- Closes the underside of a drive tray, just below a drive that hangs by its side screws.
- Datum, mm: drive centreline x = 0, front of the tray's frame (behind the bezel) y = 0, tray underside z = 0.
- Rests on the frame's ledges at z = 1, which reach inwards to x = ±49.45. The drive's base is at z = 1.5.
- Lies between rails at x = ±50.95 and behind a cross member that ends at y = 18. The drive's connector end is at y = 193.
- Six soft zinc pegs stand on the ledges' pads, 2.0 across at the foot and 1.7 at the tip: (±47, 24), (±47, 97), (-47, 160), (44.5, 187.6). Nothing may stand above z = 1.5.
- At most 50 g.
- Indoor air; 200,000 a year.

Only 0.5 mm lies between ledge and drive, so the floor is 0.5 mm cold-rolled steel, pierced and blanked in a progressive die and painted black.

A plain plate of this outline weighs 68 g. Thirty-six slots, seven windows and a 5 mm hole remove 38% of its area and bring it to 42 g. The slots are 3.1 wide at 6.12 pitch, which leaves webs of 3 mm. One web is only 0.87 mm, between the last column and the right edge. It lies partly on the ledge, but the die needs care there. It needs the same care at the peg hole at (44.5, 187.6), between the ends of the last two columns: 1.1 mm is left beside the hole and 0.8 beside its countersink.

The peg holes are 2.4, so all six pegs enter with 0.2 mm to spare all round. Each hole is countersunk to 3.0 on top, which lets the spread peg hold the sheet and still end flush under the drive.

The plate is 100 wide and clears each rail by 0.95. A tab 38 wide runs on to y = 195.5.

CAD program (CadQuery, mm):

```python
"""Floor. Here z = 0 is its own underside, which lies at z = 1 in the tray; x and y are the tray's."""

import cadquery as cq

FLOOR_T = 0.5
PAD_X = 47
PEG_HOLE = 2.4
FLOOR_SINK = 3
SIDE_STAKES = [(-PAD_X, 24), (PAD_X, 24), (-PAD_X, 97), (PAD_X, 97), (-PAD_X, 160)]
TIP_STAKE = (44.5, 187.6)  # ties the right rail's tip to the floor; its head is flush and bare
FLOOR_STAKES = [*SIDE_STAKES, TIP_STAKE]
FLOOR_HALF, FLOOR_FRONT, FLOOR_REAR, FLOOR_R = 50, 18.5, 190, 1.5
FLOOR_TAB, FLOOR_NOTCH = (-42, -4, 195.5), (-48.5, 184.5)
SLOT_W, SLOT_X, SLOT_PITCH, SLOT_Y, SLOT_STEP, SLOT_WEB = 3.1, -38.1, 6.12, 188.2, 16.6, 2.8
LONG, SHORT, MIDDLE, ISLAND = [(0, 3), (3, 6)], [(0, 1), (1, 4), (4, 6)], [(0, 2), (2, 5)], [(0, 1), (3, 4), (4, 6)]
SLOT_COLUMNS = [SHORT, LONG, MIDDLE, LONG, SHORT, LONG, ISLAND, ISLAND, SHORT, LONG, MIDDLE, LONG, SHORT, LONG, MIDDLE]
SLOTS = [(SLOT_X + i * SLOT_PITCH, SLOT_Y - b * SLOT_STEP + SLOT_WEB / 2, SLOT_Y - a * SLOT_STEP - SLOT_WEB / 2)
         for i, column in enumerate(SLOT_COLUMNS) for a, b in column]
WINDOW_X, WINDOW_W, WINDOW_PITCH, WINDOW_ROWS, WINDOW_R = -40, 26.7, 30.6, [(30, 42.4), (46.8, 68)], 1
FLOOR_WINDOWS = [(WINDOW_X + i * WINDOW_PITCH, WINDOW_X + i * WINDOW_PITCH + WINDOW_W, *row) for i in range(3) for row in WINDOW_ROWS]
FLOOR_WINDOWS += [(-46.4, -43.2, 44.6, 68)]
FLOOR_HOLE, FLOOR_HOLE_AT = 5, (1.6, 161.2)
FLOOR_OUTLINE = [(-FLOOR_HALF, FLOOR_FRONT), (FLOOR_HALF, FLOOR_FRONT), (FLOOR_HALF, FLOOR_REAR), (FLOOR_TAB[1] + 0.5, FLOOR_REAR),
                 FLOOR_TAB[1:], FLOOR_TAB[::2], (FLOOR_TAB[0] - 0.5, FLOOR_REAR), (FLOOR_NOTCH[0], FLOOR_REAR), FLOOR_NOTCH,
                 (-FLOOR_HALF, FLOOR_NOTCH[1] - 2)]


plate = cq.Workplane("XY").polyline(FLOOR_OUTLINE).close().extrude(FLOOR_T).edges("|Z").fillet(FLOOR_R)

slots = cq.Workplane("XY")
for x, y0, y1 in SLOTS:
    slots = slots.moveTo(x, (y0 + y1) / 2).slot2D(y1 - y0, SLOT_W, 90)
slots = slots.extrude(FLOOR_T)

windows = cq.Workplane("XY")
for x0, x1, y0, y1 in FLOOR_WINDOWS:
    windows = windows.moveTo((x0 + x1) / 2, (y0 + y1) / 2).rect(x1 - x0, y1 - y0)
windows = windows.extrude(FLOOR_T).edges("|Z").fillet(WINDOW_R)

hole = cq.Workplane("XY").moveTo(*FLOOR_HOLE_AT).circle(FLOOR_HOLE / 2).extrude(FLOOR_T)

floor = (
    plate.cut(slots).cut(windows).cut(hole)
    .faces(">Z").workplane(origin=(0, 0, FLOOR_T))
    .pushPoints(FLOOR_STAKES)
    .cskHole(PEG_HOLE, FLOOR_SINK, 90)
)

result = floor
```
